A stack of live and earthed plates fills an electrostatic filter case. This earthed plate closes the stack and keeps air out of the space behind it, where the clamping nuts are.

Datum: centre of the stack, x across, z up, in mm.
- Case: side walls at x = ±100.4, top at z = 76.
- Rivet ends, 5.2 across, stand 1.8 in from both side walls at z = 68, in this plate's plane.
- The last live plate, 191 × 136 at 4 kV, lies 4.1 in front.
- Earthed M4 rods clamp this plate at (−44, −48), (−74, 32), (44, 48) and (74, −32).
- Live M4 rods pass at (44, −48), (74, 32), (−44, 48) and (−74, −32). Their nuts, on 9 mm washers, may stand in its plane.
- The plate goes in before the case's sides and top.
- Edges must neither spark nor cut.

One per filter, 3,000 a year.

To shut the air out, the plate has to reach the case where an ordinary stack plate stops short. It is 199.8 mm wide and goes up to z = 75.5, which leaves 0.5 mm at the sides and the top. Below, it ends at z = −70, 2 mm past the live plate's edge.

The rivet ends are in the way of its upper corners. Notches of 5 × 11.5 mm go round them, with 3.7 mm to spare sideways.

Live nuts may reach into the plate, so the live rods get 18 mm holes. Round a 9 mm washer that leaves 4.5 mm, more than the 4.1 mm between the plates. The earthed rods get 4.2 mm holes.

It is 5052 aluminium, 1.2 mm thick. With one to a filter, a blanking die would not pay, so the plate is laser-cut. Its edges are brushed and polished round.

The part in FreeCAD (millimetres):

```python
"""End plate. The last earthed plate reaches the case's top, and shuts the air out of the room that is left for the stack's nuts.

It is drawn flat about the stack's centre: y here is the brief's z, and the thickness lies along z."""

import math

import FreeCAD as App
import Part
from FreeCAD import Vector

CASE_H = 216
SIDE_T = 1
END_T = 1.2
PLATE_T = 0.8
ROD_HOLE = 4.2
CHANNELS = 7
CHANNEL_W = 28
PLATE_Z = 140
ROD_CLEAR = 18
PLATE_SIZE = (199, 140, 14)
END_PLATE_PLAY, END_PLATE_NOTCH = 0.5, (5, 11.5)
RODS = [(44, -48), (74, 32)]  # live rods from a plate's middle, each with one opposite
PITCH = CHANNEL_W + PLATE_T
CASE_X = (CHANNELS * PITCH - PLATE_T) / 2 + SIDE_T  # outside of the sides


def outline(points):
    """A closed face through (x, y, corner radius)."""
    corners = []
    for i, (x, y, radius) in enumerate(points):
        corner = Vector(x, y, 0)
        back = (Vector(*points[i - 1][:2], 0) - corner).normalize()
        ahead = (Vector(*points[(i + 1) % len(points)][:2], 0) - corner).normalize()
        angle = back.getAngle(ahead) / 2
        reach = radius / math.tan(angle)
        middle = (back + ahead).normalize() * (radius / math.sin(angle) - radius)
        corners.append((corner + back * reach, corner + middle, corner + ahead * reach))
    edges = []
    for i, (start, middle, end) in enumerate(corners):
        edges.append(Part.LineSegment(corners[i - 1][2], start).toShape())
        edges.append(Part.Arc(start, middle, end).toShape())
    return Part.Face(Part.Wire(edges))


def rod_places(live):
    """The x, and the height above the case's bottom, of the stack's four live rods, or of its four earthed ones, their mirror image."""
    return [(way * x * (1 if live else -1), PLATE_Z + way * z) for way in (1, -1) for x, z in RODS]


def stack_plate(blank, thickness, live):
    """It is clamped on four rods, one toward each corner, and stands clear of the other four."""
    plate = blank.translated(Vector(0, 0, -thickness / 2)).extrude(Vector(0, 0, thickness))
    holes = []
    for rods, diameter in ((live, ROD_HOLE), (not live, ROD_CLEAR)):
        for x, z in rod_places(rods):
            holes.append(Part.makeCylinder(diameter / 2, 2 * thickness, Vector(x, z - PLATE_Z, -thickness)))
    return plate.cut(holes)


x, low, high = CASE_X - SIDE_T - END_PLATE_PLAY, -PLATE_SIZE[1] / 2, CASE_H - END_PLATE_PLAY - PLATE_Z
neck, shoulder = x - END_PLATE_NOTCH[0], high - END_PLATE_NOTCH[1]
half = [(x, low, 4), (x, shoulder, 1), (neck, shoulder, 2), (neck, high, 1)]

result = stack_plate(outline(half + [(-px, *rest) for px, *rest in half[::-1]]), END_T, live=False)
Part.show(result)
```
